Sets the spring load of a counterbalance cartridge from outside and stops its poppet. z runs outward from the cartridge's shoulder.

1. It turns but stays in place, and must not come out under pressure. The housing's end wall spans z 42 to 46.7, with a 9.6 mm bore. Assembly is from inside, through a hexagon 12.9 mm across flats.
2. An M6 nut, 8 mm long, which cannot turn, rides on it. Its ends must be stopped at z 28.8 inward and 40.55 outward. A bought 2 × 8 mm dowel may serve.
3. The poppet's stem, 3.95 mm, must meet a stop at z 13.7. A spring of 9 mm inside diameter surrounds this part.
4. Poppet and spring together push outward with up to 2.2 kN.
5. Oil-tight in the end wall at up to 210 bar; a 3/8-24 locknut, 7.6 mm high, clamps outside. Hex key setting; nothing beyond z 65.
6. Damp air. 4,000 a year.

One bar does three jobs: stop, lead screw and shaft. A 12 mm collar inside the end wall takes the 2.2 kN and makes it impossible to unscrew the part outward. Its inner face, at z 40.55, is also the nut's outer stop.

Inward of the collar comes the M6 thread, then a 4.7 mm rod to the poppet stop at z 13.7. The dowel crosses the rod at z 27.8 in a hole reamed to 1.98 mm, so it presses in. That is the weakest section: about 17.3 - 9.0 = 8.3 mm², and 2.2 kN gives 270 N/mm² at most in service. Forcing the nut against the dowel, up to the 5.6 kN that it bears, gives about 675. This decides for 42CrMo4, bought quenched and tempered to about 30 HRC: it then yields at some 750, while soft-annealed bar would give way.

Outward, a groove with a 7.2 mm root holds an O-ring within the wall. The 3/8-24 thread runs to z 59, leaving 4.7 mm beyond the locknut. The socket is 4 mm, broached over a drilled pilot. Reliefs end both threads, and zinc protects the outside.

The part in CadQuery (millimetres):

```python
"""Adjusting screw."""

from math import cos, radians, sin, tan
import cadquery as cq

POINT = 140
SCREW_GROOVE = (7.2, 43, 45)
HEX_D = 25
CHAMBER_Z = 42
FLOAT = 0.7  # poppet to screw: what is left of five lengths (housing, screw, sleeve, piston, poppet) of +-0.1 each
SPRING_Z = 5.8
STEM_TOP = 13
MAIN_SPRING = dict(wire=3, outer=15, active_coils=4, free_length=27.8, fitted_length=26)
SCREW_D = 9.525
SCREW_TOP = 59
SCREW_RELIEF = (8, 45.7, 47.3)
SOCKET_AF, SOCKET_DEEP, SOCKET_PILOT, SOCKET_PILOT_DEEP = 4, 4.5, 4.1, 5.5
LEAD_D, LEAD_PITCH, TURNS_UP, TURNS_DOWN = 6, 1, 1, 2.75  # M6
NUT_T = 6
SPIGOT_L = 2
NUT_Z = SPRING_Z + MAIN_SPRING["fitted_length"]
COLLAR_D, COLLAR_Z = 12, NUT_Z + NUT_T + TURNS_DOWN * LEAD_PITCH
STOP_D = 2
STOP_HOLE_D = 1.98  # reamed under size; the main spring also cages the pin
STOP_Z = NUT_Z - SPIGOT_L - TURNS_UP * LEAD_PITCH - STOP_D / 2
LEAD_Z, LEAD_RELIEF = STOP_Z + STOP_D, (4.7, COLLAR_Z - 1.6, COLLAR_Z)
TIP_D, TIP_Z = 4.7, STEM_TOP + FLOAT  # the screw's own tip stops the poppet


def cone(d, angle=POINT):
    """Height of a cone of that diameter and included angle."""
    return d / 2 / tan(radians(angle / 2))


SCREW_INNER_END = [(TIP_D - 0.6, TIP_Z), (TIP_D, TIP_Z + 0.3), (TIP_D, LEAD_Z - 0.7), (LEAD_D, LEAD_Z), (LEAD_D, COLLAR_Z), (COLLAR_D, COLLAR_Z)]
SCREW_OUTER_END = [(COLLAR_D, CHAMBER_Z), (SCREW_D, CHAMBER_Z), (SCREW_D, SCREW_TOP - 0.8), (SCREW_D - 1.6, SCREW_TOP)]


def turned(outline):
    """Solid turned about Z from an outline of diameters and heights."""
    points = [(0, outline[0][1]), *[(d / 2, z) for d, z in outline], (0, outline[-1][1])]
    return cq.Workplane("XZ").polyline(points).close().revolve(360, (0, 0), (0, 1))


def band(d, z0, z1, to_d=HEX_D):
    """Groove or ring between two diameters."""
    return cq.Workplane("XY", origin=(0, 0, z0)).circle(to_d / 2).circle(d / 2).extrude(z1 - z0)


def drill(d, deep, lead=0, point=POINT):
    """What a drill takes along -z, from lead above the origin."""
    return turned([(0.01, -deep - cone(d, point)), (d, -deep), (d, lead)])


screw = turned(SCREW_INNER_END + SCREW_OUTER_END)
for groove in LEAD_RELIEF, SCREW_GROOVE, SCREW_RELIEF:
    screw = screw.cut(band(*groove))

socket_r = SOCKET_AF / 2 / cos(radians(30))
socket = (
    cq.Workplane("XY", origin=(0, 0, SCREW_TOP))
    .polyline([(socket_r * cos(radians(a)), socket_r * sin(radians(a))) for a in range(0, 360, 60)])
    .close()
    .extrude(-SOCKET_DEEP)
)
stop_hole = (
    cq.Workplane("YZ", origin=(0, 0, STOP_Z))
    .circle(STOP_HOLE_D / 2)
    .extrude(COLLAR_D, both=True)
)
screw = (
    screw.cut(drill(SOCKET_PILOT, SOCKET_PILOT_DEEP).translate((0, 0, SCREW_TOP)))
    .cut(socket)
    .cut(stop_hole)
)

result = screw
```
